- Second half of the primary in a 70 kHz flyback transformer that supplies a motor drive's electronics from its 540 V link.
- The whole primary needs 1.3 mH on a core of 91 nH per turn squared. The first half, already wound, has 60 turns.
- Datum: the coil's middle; the coil's axis lies 10.5 mm above the circuit board.
- It goes on a taped coil 15.8 mm square with round corners, between cheeks 15.6 mm apart. The core's legs stand 17.9 mm apart, and 0.1 mm of tape follows on top.
- Its ends go to two pins, 10 and 5 mm left of the middle and 10 mm along the axis, through slots 2.2 mm wide at 7.5 and 2.5 left. The second pin also holds the first half's end, from 1.4 mm above the board upward.
- At the middle pin of that row, wire loops at the switched end's high voltage reach back to 9 mm from the coil's middle. Keep the turns at least 2.5 mm from them.
- Peak current 1.33 A; 20,000 a year.

The inductance sets the turns: √(1.3 mH / 91 nH) = 120, and 60 of them are already on the coil. This winding adds the other 60, of enamelled copper wire.

- **Wire, 0.28 mm:** about 0.32 over the enamel. Thirty turns take 9.6 mm, so 60 fit in two layers, 0.65 mm high. The coil is then 17.1 mm square, and 17.3 with its tape, which leaves 0.3 mm to each core leg.
- **Length, 12.4 mm:** the winding stops 1.6 mm short of both cheeks. Its last turn is then 2.8 mm from the loops on the middle pin. Wound from cheek to cheek, it would come within 1.2 mm.
- **Ends:** both leave on the pins' side, through their own slots. They are wrapped low, 0.2 to 1.4 mm above the board, so the shared pin has room for the first half's end above.

The coil is wound by machine on the bobbin, then impregnated, which fixes the turns that no cheek supports.

CAD program (build123d, mm):

```python
"""Flyback outer primary. The origin lies on the board's face, 10.5 below the coil's middle; Y runs along the coil's axis toward its two pins, Z up from the board."""

import math
from build123d import *

SMALL_R = 0.5
FLYBACK_AXIS = 10.5
SPOOL_BORE = 7.5
SPOOL_WALL = 0.9
SPOOL_ROOM = 15.6
SPOOL_RAIL_Z = (3.2, FLYBACK_AXIS - SPOOL_BORE / 2 - 0.1)
FLYBACK_PIN = 0.8
FLYBACK_PITCH, FLYBACK_ROW, FLYBACK_LOOP = 5, 10, 0.6
FLYBACK_PINS = [(k * FLYBACK_PITCH, s * FLYBACK_ROW) for s, row in ((1, range(-2, 3)), (-1, (2, -2))) for k in row]   # the last two only hold it on the board
FLYBACK_BUILD = {"inner primary": 0.65, "barrier": 0.1, "secondary": 1.95, "gate winding": 0.45, "tape": 0.1, "outer primary": 0.65, "wrap": 0.1}
FLYBACK_MARGIN = dict.fromkeys(("outer primary", "wrap"), 1.6)
FLYBACK_ENDS = {"inner primary": {1: -3, 2: 2.5}, "outer primary": {0: -7, 1: -2}, "gate winding": {3: 6.6, 4: 7}}   # pin: where its tail passes the rail
FLYBACK_WIRE = {"inner primary": 0.28, "outer primary": 0.28, "gate winding": 0.25, "secondary": 0.8}


def front_plane(y):
    """For a sketch in x and z; it extrudes toward the front."""
    return Plane.XZ.offset(-y)


def flyback_bed(name):
    """How far over the bobbin's bore that layer begins."""
    return SPOOL_WALL + sum(list(FLYBACK_BUILD.values())[:list(FLYBACK_BUILD).index(name)])


name = "outer primary"

r, thick, half = flyback_bed(name), FLYBACK_BUILD[name], SPOOL_ROOM / 2 - FLYBACK_MARGIN.get(name, 0)
level = SPOOL_RAIL_Z[0] - (4 if name == "outer primary" else 2) * FLYBACK_LOOP
with BuildPart() as layer:
    with BuildSketch(Plane.XZ):
        with Locations((0, FLYBACK_AXIS)):
            RectangleRounded(*[SPOOL_BORE + 2 * (r + thick)] * 2, r + thick)
            RectangleRounded(*[SPOOL_BORE + 2 * r] * 2, r, mode=Mode.SUBTRACT)
    extrude(amount=half, both=True)
    for pin, slot in FLYBACK_ENDS.get(name, {}).items():
        (x, y), round_corner = FLYBACK_PINS[pin], max(abs(slot) - SPOOL_BORE / 2, 0)
        far, end, start = abs(x - slot) > FLYBACK_PITCH, math.copysign(half, y), FLYBACK_AXIS - SPOOL_BORE / 2 - math.sqrt((r + thick / 2)**2 - round_corner**2)
        lane = end + math.copysign(FLYBACK_LOOP, y) if far else y
        turn = [(x - math.copysign(y - lane, x), lane, level)] if far else []
        with BuildLine() as way:
            FilletPolyline((slot, end, start), (slot, lane, start), (slot, lane, level), *turn, (x, y, level), radius=SMALL_R)
        with BuildSketch(front_plane(end)):
            with Locations((slot, start)):
                Circle(FLYBACK_WIRE[name] / 2)
        sweep(path=way.wire())
        with Locations((x, y, level)):
            Cylinder(FLYBACK_PIN / 2 + FLYBACK_LOOP, 2 * FLYBACK_LOOP)
            Hole(FLYBACK_PIN / 2)

result = layer.part
```
